A single-board computer, 85 x 56 mm, 150 g and 12 W, must stand upright in the chest of a small humanoid, in front of its circuit boards, and come out quickly for service. The part that carries it mounts on four posts with M3 threads, 128 mm apart sideways and 38 mm in height; the computer is centred on them, but its M2.5 holes, 58 x 49 mm apart, are centred 10 mm to the robot's right. It goes in from the front through an opening with straight sides, 124 mm wide at 73 mm below the posts' centre and 160 mm wide at 29 mm above it, sees 5 g at most when the robot is caught on its line (7 N), and is needed three times a year.

Seven newtons ask almost nothing of the tray, so access and air shape it. A flat plate sintered in PA12 can have its standoffs printed on, which saves four loose spacers.

The plate is 140 × 62 × 3 mm, which puts its ends 6 mm beyond the posts' centres. At its lower edge the opening is only about 139 mm wide, so a square corner would catch. Corners of 10 mm radius pass with about 1 mm to spare.

Four standoffs, 7 mm across and 5 mm high, hold the computer off the plate and take M2.5 inserts. Their holes are 6 mm deep and use part of the plate's thickness, so the standoffs can stay short. Two windows behind the computer let air reach its back.

The part in FreeCAD (millimetres):

```python
"""Computer tray, drawn where it sits in the robot: x to the robot's left, y to the back, z up.

The origin lies midway between the hips. The posts' centre is at x = 0, z = 197, and their front faces are at y = -10.
"""

import FreeCAD as App
import Part
from FreeCAD import Vector

FRONT = Vector(0, -1, 0)
CLEAR = {2.5: 2.9, 3: 3.4, 4: 4.5}
INSERT_LENGTH = {2.5: 4, 3: 5, 4: 8}
SEAM = 0.5
TRAY_Y, TRAY_THICK, TRAY_POSTS = -10, 3, [(x, z) for x in (-64, 64) for z in (178, 216)]
COMPUTER_Z = 197
COMPUTER_HOLES = (58, 49)
COMPUTER_LIFT = 5

COMPUTER_AT = Vector(0, TRAY_Y - TRAY_THICK - COMPUTER_LIFT, COMPUTER_Z)
COMPUTER_SCREWS = [Vector(i * COMPUTER_HOLES[0] / 2 - 10, 0, k * COMPUTER_HOLES[1] / 2) for i in (-1, 1) for k in (-1, 1)]


def slab(size, z0, z1, radius, place):
    """A plate with round corners, centred on a place, from z0 to z1 towards the front."""
    w, h = size
    box = Part.makeBox(w, z1 - z0, h, place + Vector(-w / 2, -z1, -h / 2))
    return box.makeFillet(radius, [e for e in box.Edges if e.BoundBox.YLength > 1])


def bosses(places, d, z0, z1):
    """Cylinders from z0 to z1 towards the front of each place."""
    return [Part.makeCylinder(d / 2, z1 - z0, p + FRONT * z0, FRONT) for p in places]


def screw_holes(places, d, seat):
    """Clearance holes through a seat."""
    return bosses(places, CLEAR[d], -SEAM, seat + SEAM)


def insert_holes(places, d, beyond=2):
    return bosses(places, d + 1, -INSERT_LENGTH[d] - beyond, 0)


def make_computer_tray():
    posts = [COMPUTER_AT + p for p in COMPUTER_SCREWS]
    tray = slab((140, 62), -COMPUTER_LIFT - TRAY_THICK, -COMPUTER_LIFT, 10, COMPUTER_AT)
    for x in (-10, 40):
        tray = tray.cut(slab((44 if x < 0 else 28, 34), -COMPUTER_LIFT - TRAY_THICK, 0, 6, COMPUTER_AT + Vector(x, 0, 0)))
    tray = tray.multiFuse(bosses(posts, 7, -COMPUTER_LIFT, 0)).removeSplitter()
    tray_posts = [Vector(x, TRAY_Y, z) for x, z in TRAY_POSTS]
    for hole in insert_holes(posts, 2.5) + screw_holes(tray_posts, 3, TRAY_THICK):
        tray = tray.cut(hole)
    return tray.removeSplitter()


result = make_computer_tray()
Part.show(result)
```
